- Half of the handle of a table-top coffee maker, which is lifted and poured by it. Two are used in each product: 100,000 a year.
- It slides on an 8 mm steel rod. Take its outer end face as datum, square to the rod.
- At that end it meets either a plain metal face of 16 mm diameter, or a wider boss with a tenon. The tenon is 14.3 x 3.7 mm with rounded ends, 5 mm high and centred on the rod. It must stop the grip turning. The same part serves at both places.
- The inner end bears on a metal ring of about 29 mm diameter. The ring's face crosses the rod's axis 57.1 mm from the datum, tilted 15 degrees about the tenon's long direction.
- The stack is squeezed along the rod with 1 kN.
- Hot glass comes within 35 mm of the rod's axis, and fingers must pass between.
- Steam, wet hands, warm to the touch.

The hand needs something that conducts heat poorly, and the column needs stiffness along the rod. Walnut with its grain along the axis gives both, and varnish keeps steam and wet hands off it.

The smallest bearing face is the 16 mm one. Less bore and mortise it leaves about 125 mm², so 1 kN presses with 8 MPa, which walnut carries easily along the grain.

The grip is bored 8.2 mm and turned to a shallow barrel, from 19 mm across at the datum end to 28.4 mm at the ring. That fills the palm and leaves over 20 mm to the glass. The end's edge is rounded by 1 mm.

The mortise is milled 14.6 x 4 mm and 5.6 mm deep. The tenon has 0.3 mm of play and never bottoms, so the end face takes the load. Where there is no tenon, the 16 mm face covers the mortise. The 15 degree end is milled last.

The model, in FreeCAD:

```python
"""Grip. The upper half of the handle; the lower one is the same, turned over. Origin at the handle's middle."""

import FreeCAD as App
import Part
from FreeCAD import Vector

ROD_HOLE = 8.2
GRIP_R, GRIP_END_R, GRIP_EDGE, HANDLE_LENGTH, SLANT = 14.2, 9.5, 1, 122, 15
RING_T = 7.5
MORTISE_L = 14.6
MORTISE_W = 4
MORTISE_DEPTH = 5.6

end = HANDLE_LENGTH / 2
side = Part.Arc(
    Vector(GRIP_END_R, 0, -end), Vector(GRIP_R, 0, 0), Vector(GRIP_END_R, 0, end)
).toShape()
bore = Part.makePolygon([
    Vector(GRIP_END_R, 0, end),
    Vector(ROD_HOLE / 2, 0, end),
    Vector(ROD_HOLE / 2, 0, -end),
    Vector(GRIP_END_R, 0, -end),
])
profile = Part.Face(Part.Wire([side] + bore.Edges))
handle = profile.revolve(Vector(0, 0, 0), Vector(0, 0, 1), 360)
top_edge = [
    e for e in handle.Edges
    if isinstance(e.Curve, Part.Circle)
    and abs(e.Curve.Radius - GRIP_END_R) < 1e-4
    and e.Curve.Center.z > 0
]
handle = handle.makeFillet(GRIP_EDGE, top_edge)

below = Part.makeBox(
    HANDLE_LENGTH, HANDLE_LENGTH, HANDLE_LENGTH,
    Vector(-HANDLE_LENGTH / 2, -HANDLE_LENGTH / 2, RING_T / 2 - HANDLE_LENGTH),
)
below.rotate(Vector(0, 0, 0), Vector(0, 1, 0), -SLANT)

r = MORTISE_W / 2
s = MORTISE_L / 2 - r
slot = Part.Wire([
    Part.Arc(Vector(r, s, end), Vector(0, s + r, end), Vector(-r, s, end)).toShape(),
    Part.LineSegment(Vector(-r, s, end), Vector(-r, -s, end)).toShape(),
    Part.Arc(Vector(-r, -s, end), Vector(0, -s - r, end), Vector(r, -s, end)).toShape(),
    Part.LineSegment(Vector(r, -s, end), Vector(r, s, end)).toShape(),
])
mortise = Part.Face(slot).extrude(Vector(0, 0, -MORTISE_DEPTH))

grip = handle.cut(below).cut(mortise)

result = grip
Part.show(result)
```
